The front panel of a shop robot has an oval opening, and a depth camera looks out through it. This part fills the opening and holds the camera.
- Panel: white ABS, 3 mm thick, flat, with an opening 95 × 42 mm and rounded ends. Only its back may be used for fixing.
- An even groove of 5 mm between part and opening is wanted, closed at the back.
- Camera: 40 g, two lens barrels of 6 mm, 22 mm apart and 9 mm long, which must end flush with the panel's face. Its 3 mm ears take two 2.9 × 9.5 mm tapping screws, 68 mm apart.
- Shoppers see and touch the face.
- Annual need: 200.

The lenses fix the depth. A 3 mm raised face, a 2 mm flange and 4 mm bosses make up the barrels' 9 mm, so the glass ends flush. The face is 85 × 32 mm, which leaves the 5 mm groove, and the flange behind it closes the groove. Nothing on the part centres it in the opening, so 5 mm spacers stand in the groove while the glue sets.

The flange reaches 6 mm past the opening all round. That is the bonding area, ample for a 40 g camera, and no screw shows in front.

At 200 a year, one piece with bosses on one side and a rounded face on the other suits nylon powder printing, which needs no tool. The nylon is white, like the panel, but as printed it is grainy and takes up dirt from fingers. So the face, its sides and the floor of the groove are sanded and painted in the panel's white before the part is bonded. The outer 6 mm of the flange is masked to keep it bare for the glue, and the eyes are plugged so that no paint narrows them.

Each screw goes 6.5 mm into a 2.3 mm pilot hole, 7.5 mm deep. The hole runs on into the raised face and stops 1.5 mm short of its surface. The 6.4 mm eyes leave 0.2 mm round the barrels.

The part in CadQuery (millimetres):

```python
"""Oval insert. Bonded behind the front panel; its boss stands in the oval with a groove all round, and it carries the depth camera."""

import cadquery as cq

WALL = 3  # the panel's thickness, and so the height of the raised face
PILOT_L = 7.5  # for a tapping screw in nylon
OVAL = (95, 42)
OVAL_GROOVE = 5
OVAL_EYES = (22, 6.4)
OVAL_FLANGE, OVAL_EDGE = (6, 2), 1.5  # the flange's outer 6 mm stays bare for the glue; the rest of the front is sanded and painted white
DEPTH_PITCH = 68
DEPTH_BOSS = 4
HEAD_BOSS = (7, 2.3)


raised = (
    cq.Workplane("XY")
    .slot2D(OVAL[0] - 2 * OVAL_GROOVE, OVAL[1] - 2 * OVAL_GROOVE)
    .extrude(WALL)
    .faces(">Z")
    .edges()
    .fillet(OVAL_EDGE)
)

flange = (
    cq.Workplane("XY")
    .slot2D(OVAL[0] + 2 * OVAL_FLANGE[0], OVAL[1] + 2 * OVAL_FLANGE[0])
    .extrude(-OVAL_FLANGE[1])
)

bosses = (
    cq.Workplane("XY", origin=(0, 0, -OVAL_FLANGE[1]))
    .rarray(DEPTH_PITCH, 1, 2, 1)
    .circle(HEAD_BOSS[0] / 2)
    .extrude(-DEPTH_BOSS)
)

pilots = (
    cq.Workplane("XY", origin=(0, 0, -OVAL_FLANGE[1] - DEPTH_BOSS))
    .rarray(DEPTH_PITCH, 1, 2, 1)
    .circle(HEAD_BOSS[1] / 2)
    .extrude(PILOT_L)
)

result = (
    raised.union(flange)
    .union(bosses)
    .cut(pilots)
    .copyWorkplane(cq.Workplane("XY", origin=(0, 0, WALL)))
    .rarray(OVAL_EYES[0], 1, 2, 1)
    .hole(OVAL_EYES[1])
)
```
